In a servo's gear train this small gear takes 0.07 N m from the wheel beside it and drives the next wheel, at up to 6,600 rpm in grease. It spins on a fixed hardened pin of 1.5 mm between two aluminium faces 3.25 mm apart. Measured from the lower face, its own wheel fills z = 0.15 to 1.35; that wheel's bore is 5.2 mm with 18 tooth-shaped seats reaching 5.488. The driven wheel lies at z = 1.75 to 2.95, 7.65 mm away, and has 33 teeth of module 0.3 at 25 degrees, shifted in by 0.4 module. The ratio is 33 : 18. Yearly need: 6,000.

Eighteen teeth of module 0.3, shifted out by 0.4, suit the driven wheel and the seats alike. So one hobbed form serves twice: full teeth over 1.6 mm, and the same teeth turned down to a 5.5 mm spigot over 1.2 mm. The step between them is the shoulder for the wheel. The spigot is ground after hardening to sit 0.012 mm tight in the seats.

16MnCr5, case-hardened, gives hard flanks and a bore that runs on the pin. The bore is 1.55 mm, drilled; 0.05 mm of play is small this far from the output.

A plain collar, 2.6 mm across and 0.15 high, stands at each end, so that smooth steel and not tooth ends rubs on the aluminium. Overall length is 3.1 mm, with 0.15 of end play.

CAD program (build123d, mm):

```python
"""First pinion, drawn upside down: z = 0 is the shoulder, 1.35 mm above the brief's lower face, and +z points down to that face.

The heights in FIRST count from the servo's floor, 20.9 mm below the same face.
"""

import math
from collections import namedtuple
from build123d import *

ON_FLOOR = (Align.CENTER, Align.CENTER, Align.MIN)


def polar(radius, angle, centre=(0, 0)):
    return centre[0] + radius * math.cos(math.radians(angle)), centre[1] + radius * math.sin(math.radians(angle))


EDGE_BREAK = 0.15


class Gear(namedtuple("Gear", "module teeth shift low high")):
    """Involute teeth that stand from the height low to the height high."""

    pitch_r = property(lambda g: g.module * g.teeth / 2)
    tip_r = property(lambda g: g.pitch_r + g.module * min(1 + g.shift, MOST_ADDENDUM))
    root_r = property(lambda g: g.pitch_r + g.module * (g.shift - 1.25))
    base_r = property(lambda g: g.pitch_r * math.cos(math.radians(PRESSURE_ANGLE)))
    face = property(lambda g: g.high - g.low)


Compound_gear = namedtuple("Compound_gear", "wheel pinion spigot_d pin_d pin_length play")
PRESSURE_ANGLE, MOST_ADDENDUM, BACKLASH = 25, 1.3, 0.01  # the pinions are shifted out and topped, for stout teeth on a thick rim
MOTOR_SHIFT = 0.5
FIRST_SHIFT = 0.4
DRILLED_PLAY = 0.05
THRUST_H = 0.15
THRUST_WALL = 0.55
FIRST = Compound_gear(Gear(0.3, 32, -MOTOR_SHIFT, 21.05, 22.25), Gear(0.3, 18, FIRST_SHIFT, 22.25, 23.85), 5.5, 1.5, 6, DRILLED_PLAY)


def flank_angle(gear, radius, wider=0.0):
    """Half the angle that a tooth takes at this radius."""
    involute = lambda angle: math.tan(angle) - angle
    pressure = math.radians(PRESSURE_ANGLE)
    thickness = gear.module * (math.pi / 2 + 2 * gear.shift * math.tan(pressure)) - BACKLASH + wider
    return math.degrees(thickness / (2 * gear.pitch_r) + involute(pressure) - involute(math.acos(min(gear.base_r / radius, 1))))


def teeth_plan(gear, wider=0.0):
    """All teeth of a gear, the first on +x; drawn wider, they give the room for these teeth."""
    start_r, pitch = max(gear.base_r, gear.root_r), 360 / gear.teeth
    flank = (start_r, (2 * start_r + gear.tip_r) / 3, gear.tip_r)
    with BuildSketch() as plan:
        with BuildLine():
            for middle in (k * pitch for k in range(gear.teeth)):
                edge = lambda radius, side, turn=0: polar(radius, middle + turn + side * flank_angle(gear, radius, wider))
                for side in (-1, 1):
                    ThreePointArc(*(edge(radius, side) for radius in flank))
                    if start_r > gear.root_r:
                        Line(edge(gear.root_r, side), edge(start_r, side))
                ThreePointArc(edge(gear.tip_r, -1), polar(gear.tip_r, middle), edge(gear.tip_r, 1))
                ThreePointArc(edge(gear.root_r, 1), polar(gear.root_r, middle + pitch / 2), edge(gear.root_r, -1, pitch))
        make_face()
    return plan.sketch


def pin_hole_d(stage):
    """The gear's bore: the pin and its play."""
    return stage.pin_d + stage.play


def thrust_d(stage):
    return stage.pin_d + 2 * THRUST_WALL


stage = FIRST

with BuildPart() as gear:
    with BuildSketch(Plane.XZ):
        end, spigot_r = stage.wheel.face, stage.spigot_d / 2
        Polygon((0, 0), (spigot_r, 0), (spigot_r, end - EDGE_BREAK), (spigot_r - EDGE_BREAK, end), (0, end), align=None)
    revolve(axis=Axis.Z)
    with BuildSketch():
        add(teeth_plan(stage.pinion))
    extrude(amount=stage.wheel.face, mode=Mode.INTERSECT)
    with BuildSketch():
        add(teeth_plan(stage.pinion))
    extrude(amount=-stage.pinion.face)
    with Locations((0, 0, -stage.pinion.face - THRUST_H)):
        Cylinder(thrust_d(stage) / 2, stage.pinion.face + stage.wheel.face + 2 * THRUST_H, align=ON_FLOOR)
    Hole(pin_hole_d(stage) / 2)

result = gear.part
```
